The lid closes a robot's controller and carries its touch screen, which children press all day. Datum: middle of the seam with the base; x left, y rear, z up.

- Base outline: 98.9 x 70.4, plus four posts 10 wide reaching y ±43.85. Inside 94.9 x 66.4.
- ST2.2 x 9.5 screws at x ±44.45, y ±38.85; pilots in the base 7.15 deep.
- Display: 85 x 56 x 3.6, visible area 75 x 50, offset to x 1.7. Foam gasket in front, 0.7 when squeezed.
- A frame, 2 thick plus 0.5 pads, holds the display from behind, level with its back. ST2.2 x 6.5 screws at x ±45, y ±29.
- The base's rear wall, 2 thick, has notches open to the seam: 16.2 wide at x -14, free down to z -3.5; 7.6 wide at x 16, free down to -3.8.
- 200 a year.

Glass, gasket and bezel set the depth. Under a 1.3 bezel come 0.7 of foam and the 3.6 display, so its back lies at z 2.4 in a lid 8 high. The lid's shelf is at the same level, and the holding frame bears on both.

The frame's screws enter 4.0. Their pilots are 4.5 deep and leave 1.1 of plastic, so no tip shows on top.

The lid screws sit in wells 5.5 deep. That leaves 2.5 under the head and puts 7.0 of thread into pilots of 7.15.

Two lips, 1.5 deep, locate the lid with 0.2 play to the base's front and rear walls. Two tongues, 3.2 and 3.5 long, close the tops of the rear notches and stay 0.3 above what passes through.

It is PETG, printed on its top face, so lips and tongues point up. The top edge has a 0.8 chamfer blended into the walls: kinder to hands, and printable without support.

CAD program (CadQuery, mm):

```python
"""Controller lid. Origin: the middle of the seam."""

import cadquery as cq

SIDES = (1, -1)  # left, right
TAP_PILOT = 1.9
TAP_HOLE = 2.5
TAP_WELL = 4.6
WALL = 2  # printed shells
PLAY = 0.3  # printed seats, a side
POST_PITCH, POST_D = (88.9, 77.7), 10
CASE_W, CASE_L, BASE_H, LID_H, LID_EDGE = POST_PITCH[0] + POST_D, 70.4, 19.2, 8, 0.8
POST_BLEND = 1.5
LID_WELL = 5.5  # depth to the lid screws
SCREEN_W, SCREEN_L, SCREEN_X, BEZEL_T = 75, 50, 1.7, 1.3
DISPLAY_W, DISPLAY_L, DISPLAY_T = 85, 56, 3.6
GASKET_FITTED = 0.7
SHELF_Z = LID_H - BEZEL_T - GASKET_FITTED - DISPLAY_T
FRAME_SCREW = (45, 29)
FRAME_PILOT_L = 4.5
LIP_T, LIP_H, LIP_L = 1.2, 1.5, 84
MAIN_TOP = 7.4
XT_X = -14
XT_W = 15.6
XT_H = 8.3
SWITCH_X = 16
SWITCH_TRAVEL = 2
SLIDER_H = 8
SLIDER_NECK = 5


def corners(x, y):
    return [(a * x, b * y) for a in SIDES for b in SIDES]


def pair(x, y):
    return [(s * x, y) for s in SIDES]


def soften(part, size):
    """Rounds the edges of the top face, which lies on the printer's bed: a chamfer there, blended into the walls."""
    top = part.faces(">Z")
    knee = top.val().Center().z - size
    part = top.edges().chamfer(size)
    return part.edges().filter(lambda e: abs(e.Center().z - knee) < 1e-3).fillet(2 * size)


POSTS = corners(POST_PITCH[0] / 2, POST_PITCH[1] / 2)
ROOM_W, ROOM_L = CASE_W - 2 * WALL, CASE_L - 2 * WALL
REAR_NOTCHES = [(XT_X, XT_W + 2 * PLAY, XT_H + PLAY),  # place, width, height over the board
                (SWITCH_X, SLIDER_NECK + SWITCH_TRAVEL + 2 * PLAY, SLIDER_H + PLAY)]


def case_block(height):
    posts = (
        cq.Workplane("XY")
        .pushPoints(pair(POST_PITCH[0] / 2, 0))
        .slot2D(POST_PITCH[1] + POST_D, POST_D, 90)
        .extrude(height)
    )
    return (
        cq.Workplane("XY")
        .rect(CASE_W, CASE_L)
        .extrude(height)
        .union(posts)
        .edges("|Z")
        .filter(lambda e: abs(abs(e.Center().y) - CASE_L / 2) < 0.01 and abs(e.Center().x) < POST_PITCH[0] / 2)
        .fillet(POST_BLEND)
    )


lip_y = ROOM_L / 2 - 0.2 - LIP_T / 2
lid = soften(case_block(LID_H), LID_EDGE)

room = cq.Workplane("XY").rect(ROOM_W, 2 * lip_y - LIP_T).extrude(SHELF_Z).edges("|Z").fillet(1)
display = cq.Workplane("XY").rect(DISPLAY_W + 2 * PLAY, DISPLAY_L + 2 * PLAY).extrude(LID_H - BEZEL_T)
screen = cq.Workplane("XY").center(SCREEN_X, 0).rect(SCREEN_W, SCREEN_L).extrude(LID_H)
lid = lid.cut(room).cut(display).cut(screen)

# lips that locate it in the base
lips = cq.Workplane("XY").pushPoints([(0, s * lip_y) for s in SIDES]).rect(LIP_L, LIP_T).extrude(-LIP_H)
lid = lid.union(lips)

for x, width, height in REAR_NOTCHES:  # tongues that close the rear notches
    tongue = (
        cq.Workplane("XY")
        .center(x, (CASE_L - WALL - 0.2) / 2)
        .rect(width - 0.4, WALL + 0.2)
        .extrude(-(BASE_H - MAIN_TOP - height))
    )
    lid = lid.union(tongue)

pilots = (
    cq.Workplane("XY", origin=(0, 0, SHELF_Z))
    .pushPoints(corners(*FRAME_SCREW))
    .circle(TAP_PILOT / 2)
    .extrude(FRAME_PILOT_L)
)
lid = (
    lid.cut(pilots)
    .copyWorkplane(cq.Workplane("XY", origin=(0, 0, LID_H)))
    .pushPoints(POSTS)
    .cboreHole(TAP_HOLE, TAP_WELL, LID_WELL)
)

result = lid
```
